A drone's leg hangs below a 1 mm deck and gets knocked. We need the piece that joins leg to frame; 1,200 a year.

The leg is flat glass-epoxy, 2 mm thick. Its root is 18 mm long with nearly square corners, plain for the top 3.7 mm, and its top edge lies against the deck. Two hexagon posts, 4 mm across flats, stand on the deck's upper side in line with the leg, 25.5 mm apart, with the leg midway. Each takes an M2 x 6 screw from below, head 3.5 mm across, and wants at least 3 mm of thread.

The worst knock is 18 N, square to the leg's flat side, 34.5 mm below the deck. The deck alone is too thin to take that moment. Crews must be able to change a broken leg in the field with a hex key. Expect soot and damp.

The knock makes 18 x 34.5 = 621 N mm, and the posts are the only stiff places to put it. So the mount is a bridge: a closed mortise for the leg's root, with a lug under each post. I mill it from 6061 and anodise it against damp.

The mortise is 3.5 mm deep and 2.2 mm wide, which leaves 0.1 mm of epoxy on each side. It is 19.7 mm long because its ends are round and the leg's corners are not. Over 3.2 mm of effective depth, the bearing is 6 x 592 / (18 x 3.2²) = 19 MPa. With a sound bond both faces share it, so the epoxy sees about 10 MPa, which a toughened grade stands. If the bond cracks, the closed walls can't be trusted with the knock. Each long wall is 1.3 mm thick and gets 1.5 x 592 / 3.2 = 278 N. Spread along its 17.5 mm straight, with both ends held fast, that bends it to 278 x 17.5 / 12 / (3.5 x 1.3² / 6) = 411 MPa, and 6061-T6 yields at about 276 MPa. Only the bond keeps the leg from dropping out, too. So a leg that has any play in its mount must be changed before the next flight.

The lugs are 1.5 mm thick: with the deck, they leave 6 - 1.5 - 1 = 3.5 mm of thread. The block stops at 21.5 mm, just clear of the screw heads. Two screws release mount and leg together.

CAD program (build123d, mm):

```python
"""Leg mount. A closed mortise with a lug at each end. A broken leg comes off with it, by two screws. z = 0 lies against the deck's underside, and z points down"""

import math
from build123d import *

ON_END = (Align.CENTER, Align.CENTER, Align.MIN)
CENTRE_POST = (15.1, 78.5)
INNER_POST = (37.5, 90.7)
SLOT_PLAY = 0.2
LEG_T = 2
MOUNT_L, MOUNT_W, MOUNT_H = 21.5, 4.8, 3.5  # a mount under the deck takes each leg's tenon and leads a knock into two posts
MORTISE_L, MORTISE_W, MORTISE_LEAD_IN = 19.7, LEG_T + SLOT_PLAY, 0.3
MOUNT_LUG_T, MOUNT_HOLE = 1.5, 2.4  # its lugs lie under the posts' screws; ISO 273 medium holes
LEG_SPAN = math.dist(CENTRE_POST, INNER_POST)  # each leg stands midway between these posts, in line with them
MOUNT_HOLES = [(side * LEG_SPAN / 2, 0) for side in (-1, 1)]

with BuildPart() as mount:
    with BuildSketch():
        SlotCenterToCenter(LEG_SPAN, MOUNT_W)
    extrude(amount=MOUNT_LUG_T)
    Box(MOUNT_L, MOUNT_W, MOUNT_H, align=ON_END)
    with BuildSketch():
        SlotOverall(MORTISE_L, MORTISE_W)
    extrude(amount=MOUNT_H, mode=Mode.SUBTRACT)
    chamfer(mount.faces().sort_by(Axis.Z)[-1].inner_wires()[0].edges(), MORTISE_LEAD_IN)
    with Locations(MOUNT_HOLES):
        Hole(MOUNT_HOLE / 2)

result = mount.part
```
